Needed: 30,000 a year, the top half of a hand-held torque adapter's body, holding its display, keys and electronics.
- Datum: shaft axis, x from the middle toward the ratchet, z up.
- Lower half: octagon 50 across flats, 60 long; lips 38 × 1, 1.5 high, at y ±23.5; 1.7 mm screws rise to z 5 at x ±23.5, y ±21.7.
- Shaft: 22 across at the rear wall, gripped; 18 at the front wall, not touched. Cross pin 5 × 40 along y at x 8, held down.
- Main board 52 × 28, top face z 16.6, holes at x ±23, y ±8. Red lamp 3 across at x 23, y 0. Sounder faces +y near x 17.
- Display 35 × 20 × 2, top z 20.6; window 36 × 22 × 1.2 above; connector strip 35 × 2 and light guide 34.4 × 14.2 between display and main board.
- Key board 45 × 9 × 0.8 under a film 47.5 × 13, on the −y slope; ribbon from its back.
- 1 m drops onto concrete; oily hands.

A fall onto the top should not land on the window, so the display sits in a recess 2 mm below two shoulders. The window's pocket is 1.2 mm deep, with another 1.2 mm of ledge between window and display.

The part is ABS, injection moulded in an open-and-shut mould. The key seats on the slope would normally trap the mould, so I open them upward as well. The wall there is 2.4 mm; the seats take 1.1 and leave 1.3 under the key board.

Inside, a frame of 1.2 mm ribs locates the display with 0.15 mm play a side. Four posts stop the main board at z 16.6. Boxes on the side walls press on the cross pin's ends, 34 mm apart so that the 28 mm board passes between them. The rear wall closes 0.08 mm tight on the shaft; the front hole is 18.8 mm and stands clear.

Three slots let the sound out, and a 3.4 mm hole shows the lamp.

CAD program (CadQuery, mm):

```python
"""Upper shell."""

import cadquery as cq
from math import cos, pi, radians, sqrt, tan

FLATS, LENGTH, END_D, BEVEL = 50, 60, 42, 30
HALF = FLATS / 2
CORNER_R, EDGE_R = 1.5, 0.8
SIDE_DRAFT, DRAFT, RIB_DRAFT = 2, 1, 0.75
WALL, RIB = 2, 1.2
LAP_H, LAP_L, LAP_PLAY = 1.5, 38, 0.1  # lapped seam
COS45 = cos(radians(45))
SHELL_SCREWS = [(x, y) for x in (-23.5, 23.5) for y in (-21.7, 21.7)]
PILOT_D = 1.3
PILOT_L = 6.5
POST_D = 4
RECESS_L, RECESS_Z = 37, 23
RIDGES, RIDGE_PITCH, RIDGE_W, RIDGE_H, RIDGE_RUN = 6, 4.8, 1, 0.2, 0.9  # over the recess's near edge
WINDOW_L, WINDOW_W, WINDOW_T, WINDOW_R = 36, 22, 1.2, 1
FIT = 0.15  # play a side round pieces that lie in a moulded pocket
VIEW_L, VIEW_W = 32, 14
LCD_L = 35
LCD_W = 20
LCD_T = 2
LCD_GAP = 2
LCD_TOP = RECESS_Z - WINDOW_T - RIB
LAMP_X, LAMP_HOLE_D = 23, 3.4
VENTS, VENT_SIZE = [(x, 19) for x in (14.5, 17, 19.5)], (4, 1.2)  # sound slots, facing the sounder's port
BOARD_TOP = LCD_TOP - LCD_T - LCD_GAP
BOARD_SCREWS = [(x, y) for x in (-23, 23) for y in (-8, 8)]
RIBBON_X = -4.5
MAT_L, MAT_W, MAT_R, MAT_DOWN, MAT_SUNK = 47.5, 13, 1, 1.7, 0.3
KEY_BOARD_L = 45
KEY_BOARD_W = 9
KEY_BOARD_T = 0.8
KEY_WALL = 2.4
RIBBON_SLOT = (11, 3.5)
SLOPE = cq.Plane((0, -COS45 * HALF, COS45 * HALF), (1, 0, 0), (0, -1, 1))
PANEL = cq.Plane(SLOPE.toWorldCoords((0, -MAT_DOWN, -MAT_SUNK)), (1, 0, 0), (0, -1, 1))
SHANK_D = 18
SHAFT_HEAD_D = 22
PIN_X = 8
PIN_D = 5
SADDLE_Y, SADDLE_W, SADDLE_WALL = 17, 9.6, 1.5
NIP, FRONT_GAP = 0.08, 0.4  # this shell presses on the cross pin and the shaft's rear end, and stands clear of the shaft at the front


def prism(inset=0):
    """The octagonal bar, its sides drafted from the seam."""
    half = HALF - inset
    side_z = half * (sqrt(2) - 1) / (1 - tan(radians(SIDE_DRAFT)))
    quarter = [(half * sqrt(2) - side_z, side_z), (half * tan(pi / 8), half)]
    upper = [(half, 0), *quarter, *[(-y, z) for y, z in reversed(quarter)]]
    bar = (
        cq.Workplane("YZ", origin=(-LENGTH, 0, 0))
        .polyline(upper + [(-y, -z) for y, z in upper])
        .close()
        .extrude(2 * LENGTH)
    )
    if not inset:
        bar = bar.edges("|X").filter(lambda e: abs(e.Center().z) > 1).fillet(CORNER_R)
    return bar


def half_form(inset=0):
    """The housing's solid form above the seam."""
    end, run = LENGTH / 2 - inset, FLATS / 4
    end_r = END_D / 2 - inset * tan(radians(BEVEL / 2))
    back = end - run * tan(radians(BEVEL))
    form = (
        cq.Workplane()
        .polyline([(-back, end_r + run), (-end, end_r), (-end, 0), (end, 0), (end, end_r), (back, end_r + run)])
        .close()
        .revolve(360, (0, 0, 0), (1, 0, 0))
        .intersect(prism(inset))
        .intersect(cq.Workplane().rect(2 * end, 2 * FLATS).extrude(FLATS, taper=DRAFT))
    )
    if not inset:
        form = (
            form.faces("%CONE")
            .edges()
            .filter(lambda e: abs(e.Center().z) > 0.1 and abs(e.Center().x) < end - 1)
            .fillet(EDGE_R)
        )
    return form


def pegs(places, d, z, height, draft=RIB_DRAFT):
    """Posts or core pins, d across at z; a positive draft narrows them toward the far end."""
    peg = cq.Solid.makeCone(d / 2, d / 2 - height * tan(radians(draft)), height)
    return cq.Workplane().pushPoints([(x, y, z) for x, y in places]).eachpoint(lambda place: peg.moved(place), True)


def flared(length, width, z, height, draft=RIB_DRAFT):
    """A rectangular block, length by width at z, that widens toward the far end."""
    growth = 2 * abs(height) * tan(radians(draft))
    return (
        cq.Workplane(origin=(0, 0, z))
        .rect(length, width)
        .workplane(offset=height)
        .rect(length + growth, width + growth)
        .loft()
    )


def rounded(length, width, r):
    """A rectangle with round corners."""
    return cq.Sketch().rect(length, width).vertices().fillet(r).reset()


def shaft_holes():
    """The holes in both end walls: the front one stands clear of the shaft, the rear one closes on its head."""
    x = LENGTH / 2 - WALL - 1
    front = cq.Workplane("YZ", origin=(-x, 0, 0)).circle(SHANK_D / 2 + FRONT_GAP).extrude(-FLATS)
    rear = cq.Workplane("YZ", origin=(x, 0, 0)).circle((SHAFT_HEAD_D - NIP) / 2).extrude(FLATS)
    return front.union(rear)


def lap(play=0):
    """The lower shell's lip along both sides; with play, the upper shell's rebate."""
    return (
        cq.Workplane()
        .rarray(1, FLATS - 1.5 * WALL, 1, 2)
        .rect(LAP_L + 2 * play, WALL / 2 + 2 * play)
        .extrude(LAP_H + play, taper=SIDE_DRAFT)
    )


def saddles():
    """A box on each side wall, notched for the cross pin."""
    # the main board passes between the boxes
    box = flared(SADDLE_W, HALF - SADDLE_Y, 0, HALF).translate((PIN_X, (HALF + SADDLE_Y) / 2, 0))
    hollow = (
        cq.Workplane(origin=(PIN_X, SADDLE_Y + SADDLE_WALL + HALF / 2, 0))
        .rect(SADDLE_W - 2 * SADDLE_WALL, HALF)
        .extrude(HALF, taper=RIB_DRAFT)
    )
    pin = cq.Workplane("XZ", origin=(PIN_X, HALF, 0)).circle((PIN_D - NIP) / 2).extrude(FLATS)
    return box.cut(hollow).mirror("XZ", union=True).cut(pin)


def upper_room():
    """The hollow of the upper shell, lower under the display and behind the keys."""
    key_wall = cq.Workplane(SLOPE).workplane(offset=-KEY_WALL).rect(2 * LENGTH, 2 * FLATS).extrude(FLATS)
    return (
        half_form(WALL)
        .cut(key_wall)
        .cut(flared(RECESS_L + WALL, FLATS, LCD_TOP, HALF - LCD_TOP, 30))
        .cut(saddles())
    )


# frame round display, strip and light guide
fittings = (
    flared(LCD_L + 2 * (FIT + RIB), LCD_W + 2 * (FIT + RIB), BOARD_TOP + 2 * FIT, LCD_T + 2 * LCD_GAP)
    .cut(flared(LCD_L + 2 * FIT, LCD_W + 2 * FIT, LCD_TOP, BOARD_TOP - LCD_TOP))
    .union(pegs(SHELL_SCREWS, POST_D, 0, HALF, -RIB_DRAFT))
    .union(pegs(BOARD_SCREWS, POST_D, BOARD_TOP, HALF - BOARD_TOP, -RIB_DRAFT))
)
shell = (
    half_form()
    .cut(upper_room().cut(fittings))
    .cut(shaft_holes())
    .cut(lap(LAP_PLAY))
    .cut(pegs(SHELL_SCREWS, PILOT_D, 0, PILOT_L))
    .cut(pegs(BOARD_SCREWS, PILOT_D, BOARD_TOP, HALF - WALL - BOARD_TOP - FIT))
)

# display recess, window seat and opening
shell = (
    shell.cut(flared(RECESS_L, FLATS, RECESS_Z, HALF - RECESS_Z + 1, 45))
    .edges()
    .filter(
        lambda e: e.Center().z > RECESS_Z + FIT
        and RECESS_L / 2 < abs(e.Center().x) < RECESS_L / 2 + WALL + FIT
    )
    .fillet(EDGE_R)
)
window_seat = (
    cq.Workplane(origin=(0, 0, RECESS_Z))
    .placeSketch(rounded(WINDOW_L + 2 * FIT, WINDOW_W + 2 * FIT, WINDOW_R + FIT))
    .extrude(-WINDOW_T, taper=DRAFT)
)
opening = (
    cq.Workplane(origin=(0, 0, RECESS_Z))
    .placeSketch(rounded(VIEW_L, VIEW_W, WINDOW_R))
    .extrude(LCD_TOP - RECESS_Z, taper=DRAFT)
)
shell = shell.cut(window_seat).cut(opening)

# ridges over the recess's near edge
y, z, run = RECESS_Z - HALF / COS45, RECESS_Z, RIDGE_RUN
ridge = (
    cq.Workplane("YZ", origin=(-RIDGE_W / 2, 0, 0))
    .polyline([(y + run, z), (y + run / 2, z + RIDGE_H), (y - RIDGE_H / 2, z + RIDGE_H),
               (y - run, z - run + RIDGE_H), (y - run, z - run), (y, z - run)])
    .close()
    .extrude(RIDGE_W)
)
for i in range(RIDGES):
    shell = shell.union(ridge.translate((RIDGE_PITCH * (i - (RIDGES - 1) / 2), 0, 0)))

# seats for key film and key board, open both to the slope and upward
mat_seat = rounded(MAT_L + 2 * FIT, MAT_W + 2 * FIT, MAT_R + FIT).moved(PANEL.location)
board_seat = (
    cq.Sketch()
    .rect(KEY_BOARD_L + 2 * FIT, KEY_BOARD_W + 2 * FIT)
    .moved(PANEL.location * cq.Location((0, 0, -KEY_BOARD_T)))
)
for seat in (mat_seat, board_seat):
    for way in (PANEL.zDir, cq.Vector(0, tan(radians(SIDE_DRAFT)), 1)):
        shell = shell.cut(cq.Solid.extrudeLinear(seat.faces().val(), way * WALL))

# ribbon slot, sound slots, lamp hole
ribbon_y = PANEL.toWorldCoords((0, 0, -KEY_BOARD_T)).y
slots = [(RIBBON_X, ribbon_y, RIBBON_SLOT, 0)] + [(x, y, VENT_SIZE, 90) for x, y in VENTS]
growth = 2 * HALF / 3 * tan(radians(DRAFT))
for x, y, (length, width), angle in slots:
    shell = shell.cut(
        cq.Workplane(origin=(x, y, HALF / 2 - 1))
        .slot2D(length, width, angle)
        .workplane(offset=HALF / 3)
        .slot2D(length + growth, width + growth, angle)
        .loft()
    )
shell = shell.cut(pegs([(LAMP_X, 0)], LAMP_HOLE_D, HALF - WALL, WALL, -DRAFT))

result = shell
```
